A left and a right rocker carry one end of a floor robot that weighs 146 kg laden, and both swing on this cross shaft, which must keep them in line. Measured from its middle, each side has a welded boss reamed to 20 H7 from 97 to 120.4 mm, with an M6 set screw that bears on the shaft; then the rocker's PTFE-lined bushes, bore 20 mm, from 120.5 to 151.5 mm; then a shim ring 0.5 mm thick, and the shaft must keep rocker and shim from sliding off, yet let them be removed. Each rocker swings 3 degrees at most and loads its end with 500 N at rest or 1,000 N on a sill, acting as far out as the wheel, 196 mm from the middle; 400 shafts a year, indoors and dry.

The load acts well outboard of the boss, so bending comes first: 1,000 N x (196 - 120.4) mm = 75,600 N mm, which on a 20 mm bar is 96 MPa. One bar right across lets the two ends' moments balance in the shaft instead of wrenching the bosses, and it holds both rockers on one line.

Lined bushes want a hard, smooth partner, so the bar is hardened shaft steel, ground to f7. That also lets it slide through the reamed bosses.

Each end has a groove of 19 x 1.3 mm for a standard circlip, starting 152.1 mm from the middle. This leaves the rocker 0.2 to 0.3 mm of end play between boss and shim. About 3 mm of shaft stands beyond the groove to back the circlip, which makes the length 313 mm. A 1 mm chamfer leads each end into the bushes.

The model, in CadQuery:

```python
"""Pivot shaft. A left and a right rocker swing on it, which keeps the wheels parallel."""

import cadquery as cq

ROCKER_X = 136
ROCKER_T = 28
SHAFT_D, SHAFT_L, SHAFT_PLAY, THRUST_PLAY = 20, 313, 0.04, 0.1  # f7
BUSH_WALL = 1.5
SHIM = (28, 20, 0.5)  # DIN 988; its thickness is chosen at assembly


def turned(profile):
    """A half section from (diameter, z) points."""
    return cq.Workplane("XZ").polyline([(d / 2, z) for d, z in profile]).close()


SHIM_X = ROCKER_X + ROCKER_T / 2 + BUSH_WALL + THRUST_PLAY
SHAFT_GROOVE, SHAFT_GROOVE_Z = (19, 1.3), SHIM_X + SHIM[2]  # DIN 471 for 20

d, outer = SHAFT_D - SHAFT_PLAY, SHAFT_GROOVE_Z + SHAFT_GROOVE[1]
half = [
    (d, SHAFT_GROOVE_Z),
    (SHAFT_GROOVE[0], SHAFT_GROOVE_Z),
    (SHAFT_GROOVE[0], outer),
    (d, outer),
    (d, SHAFT_L / 2 - 1),
    (d - 2, SHAFT_L / 2),
    (0, SHAFT_L / 2),
]
shaft = turned([(d, -z) for d, z in half[::-1]] + half).revolve(360, (0, 0, 0), (0, 1, 0))

result = shaft
```
